This is the last link of a 10 kg robot arm. Users' tools bolt to its front, an ISO 9409-1-50-4-M6 face. Measure from that face, with the face's pin hole at 90° and angles running anticlockwise as seen from the wrist.

The wrist's shoulder is at 33.2. From it a spigot of 75.9 diameter reaches 11 forward. It has eight radial M3 threads at height 27.7: at 22.5°, 67.5°, 112.5°, 157.5°, 202.5°, 236.25°, 292.5° and 337.5°. A rubber band, 84 inside and 10 wide, must cover the screws up to the shoulder; the wrist is 90 across.

Inside goes a converter, 32 × 24 × 9, on two M3 screws 42 apart. An M8 × 1 socket enters radially at 240°, height 16.5. Wires arrive from the wrist. Load: 56 N m in any direction. Coolant spray. 100 a year.

The flange is a cup turned from 6061: closed toward the tool, open toward the wrist. Its floor seats the converter and, with the tool's four bolts in, keeps most coolant out.

The front has the standard's 63 pilot and 31.5 recess, both 6.2 deep where 6 is asked. The cup's floor is at 11, which leaves 4.8 behind the recess. The four M6 threads run through the full 11, and a 6 mm pin hole is reamed 7 deep.

The rear socket is 76 in diameter and 12 deep, so the 11 spigot meets its shoulder first. Eight countersunk M3 screws hold it. At 56 N m the worst one carries 4 × 56 / (8 × 0.076) = 370 N in shear. The screw at 236.25° stands out of step, so the flange fits one way only.

A rebate, 10 wide and 1.5 deep, takes the band. Between socket and floor the 68 bore leaves a 9.5 wall, enough thread for the M8 × 1 socket.

The part in build123d (millimetres):

```python
"""Tool flange."""

import math
from collections import namedtuple
from types import SimpleNamespace
from build123d import *

FLANGE_STEP = 92.2
POSE = SimpleNamespace(base=15, upper=100.3, fore=-32.2, wrist=2, tool=135)
SEAM = 3
SPIGOT = 11
BAND_W, BAND_T, BRANCH_STEP, SEAM_SCREW_AT = 10, 1.5, 3, 5.5
CASE_END = 8.5
PARTITION_AT = 0.5
PARTITION_T = 1.5
STAR_Z = 7.4
STAR_T = 2
SHIM_T = 0.5
BRAKE_WAVE = SimpleNamespace(bore=25.4, d=34, t=0.6, free=2.6, fitted=1.3)
BOARD_Z = 20
BOARD_T = 1.6
STANDOFF_R = 30


class Size:
    """One size of joint or seam. Depths run inward from the housing's output face; waves counts the brake's wave washers."""

    def __init__(self, **sizes):
        vars(self).update(sizes)
        if "gear" in sizes:
            self.neck = self.d - BRANCH_STEP
            self.stack_at = self.gear_l + PARTITION_AT + PARTITION_T + 1.5 + self.winding
            self.case_floor = self.stack_at + self.stack + self.winding + 1.5
            self.case_end = self.case_floor + CASE_END
            self.post_foot = self.case_end + (BOARD_Z + BOARD_T if self.post_r == STANDOFF_R else 0)
            self.post_top = self.post_foot + self.post_h
            self.upper_clip_z = STAR_Z + STAR_T + BRAKE_WAVE.fitted + (self.waves - 1) * BRAKE_WAVE.t + SHIM_T


WRIST = Size(
    name="Wrist", d=90, front=56, branch=56.7, top=56, lid=30, slant=20, wall=4.5, edge=7, socket=76, seam_m=3, seam_l=10, seam_n=8,
    gear=20, gear_d=83, gear_flange=(4, 12), gear_pcd=76, gear_m=3, gear_screw=16, gear_body=64, gear_l=34, teeth_d=50.8, teeth_w=7.5, key_l=6,
    out_d=59, out_pcd=51, out_m=4, out_n=6, out_screw=12, waves=1, case_d=68, case_tail=68, ledge=(14, 22),
    motor_d=60, stack=10, winding=4.5, air_d=43, rotor_bore=33, lead_r=24.5, post_r=STANDOFF_R, post_h=18)
TOOL_FLANGE_L = FLANGE_STEP - WRIST.front - SEAM
ISO_FLANGE = SimpleNamespace(d=63, pcd=50, recess=31.5, pin=6, depth=6.2)  # ISO 9409-1-50-4-M6; depth is the recess's and the pilot's
TOOL_SOCKET_Z = 16.5
TOOL_SOCKET_ANGLE = -120
TOOL_SOCKET_PITCH = 1
TOOL_CUP_Z = 11
TOOL_SUPPLY_SCREW = 21
PITCH = {3: 0.5, 4: 0.7, 5: 0.8, 6: 1, 8: 1.25, 10: 1.5}
CLEAR = {3: 3.4, 4: 4.5, 5: 5.5, 6: 6.6, 8: 9, 10: 11}
SINK_HEAD, SINK_BELOW = 2.24, 0.3
UP = (0, 0, 1)
DOWN = (0, 0, -1)
Drilled = namedtuple("Drilled", "at along d depth kind blind sink bore pitch", defaults=("plain", False, 0, None, None))


def sunk(at, along, m, depth):
    return Drilled(at, along, CLEAR[m], depth, sink=SINK_HEAD * m + 2 * SINK_BELOW)


def tapped(at, along, m, depth, blind=False, pitch=None):
    return Drilled(at, along, m, depth, "tap", blind, pitch=pitch or PITCH[m])


def reamed(at, along, d, depth, blind=False):
    return Drilled(at, along, d, depth, "ream", blind)


def drill(holes):
    """Cuts the holes from the part that is being built. A blind thread has its core hole three pitches deeper."""
    tools = []
    for h in holes:
        mouth = Plane(h.at, z_dir=h.along)
        tools.append(Solid.make_cylinder(h.d / 2, h.depth, mouth))
        if h.kind == "tap" and h.blind:
            tools.append(Solid.make_cylinder((h.d - h.pitch) / 2, 3 * h.pitch, mouth.offset(h.depth)))
        if h.sink:
            tools.append(Solid.make_cone(h.sink / 2 + 1, h.d / 2, (h.sink - h.d) / 2 + 1, mouth.offset(-1)))
        if h.bore:
            tools.append(Solid.make_cylinder(h.bore[0] / 2, h.bore[1], mouth))
    add(tools, mode=Mode.SUBTRACT)


def polar(r, angle, z=0):
    return (r * math.cos(math.radians(angle)), r * math.sin(math.radians(angle)), z)


def circle(d, count, z=0, start=0):
    return [polar(d / 2, start + 360 * k / count, z) for k in range(count)]


def broken(profile):
    """The corners (r, z) of a turned profile; a third number is the chamfer at that corner."""
    out = []
    for k, p in enumerate(profile):
        if len(p) == 2:
            out.append(p)
            continue
        for q in (profile[k - 1], profile[(k + 1) % len(profile)]):
            share = p[2] / math.dist(p[:2], q[:2])
            out.append((p[0] + (q[0] - p[0]) * share, p[1] + (q[1] - p[1]) * share))
    return out


def section(profile, plane=Plane.XZ):
    """The half section of a turned shape, to be revolved."""
    return Face(Wire.make_polygon([plane.from_local_coords(p) for p in broken(profile)]))


def point(place, p=(0, 0, 0)):
    return tuple((place * Pos(*p)).position)


def heading(place, v=UP):
    return tuple(Vector(point(place, v)) - place.position)


def seam_angles(j):
    """One screw stands out of step, so a seam goes together in one position only; the countersunk heads centre it there."""
    return [(k + (0.5 if k else 0.25)) * 360 / j.seam_n for k in range(j.seam_n)]


def socket_holes(j, mouth, d=None):
    """Countersunk holes round a socket; mouth has z pointing out of it."""
    d = d or j.neck - 2 * BAND_T
    return [sunk(point(mouth, polar(d / 2, a, -SEAM_SCREW_AT)), heading(mouth, polar(-1, a)), j.seam_m, (d - j.socket) / 2 + 0.5) for a in seam_angles(j)]


def socket_profile(j, top):
    """From the outside of a turned socket, over its rebate and mouth, down to its floor."""
    return [(j.neck / 2, top - BAND_W), (j.neck / 2 - BAND_T, top - BAND_W), (j.neck / 2 - BAND_T, top), (j.socket / 2, top, 0.5), (j.socket / 2, top - SPIGOT - 1)]


def tool_flange_profile():
    r, depth, top = ISO_FLANGE.d / 2, ISO_FLANGE.depth, TOOL_FLANGE_L
    return [(0, depth), (ISO_FLANGE.recess / 2, depth), (ISO_FLANGE.recess / 2, 0, 0.5), (r, 0, 0.5), (r, depth), (WRIST.neck / 2, 10), *socket_profile(WRIST, top), (34, top - SPIGOT - 1), (34, TOOL_CUP_Z), (0, TOOL_CUP_Z)]


TOOL_BOLTS, TOOL_PIN = circle(ISO_FLANGE.pcd, 4, 0, 45), (0, ISO_FLANGE.pcd / 2, 0)
TOOL_SOCKET_AT = polar(WRIST.neck / 2, TOOL_SOCKET_ANGLE, TOOL_SOCKET_Z)
SUPPLY_SCREWS = [(s * TOOL_SUPPLY_SCREW, 0, TOOL_CUP_Z) for s in (1, -1)]
TOOL_FLANGE_HOLES = [*[tapped(p, UP, 6, TOOL_CUP_Z) for p in TOOL_BOLTS], reamed(TOOL_PIN, UP, ISO_FLANGE.pin, 7, True), *socket_holes(WRIST, Pos(0, 0, TOOL_FLANGE_L) * Rot(0, 0, -POSE.tool)),
                     tapped(TOOL_SOCKET_AT, polar(-1, TOOL_SOCKET_ANGLE), 8, 10, pitch=TOOL_SOCKET_PITCH), *[tapped(p, DOWN, 3, 6.5, True) for p in SUPPLY_SCREWS]]
profile = tool_flange_profile()
holes = TOOL_FLANGE_HOLES

with BuildPart() as part:
    revolve(section(profile), Axis.Z)
    if holes:
        drill(holes)

result = part.part
```
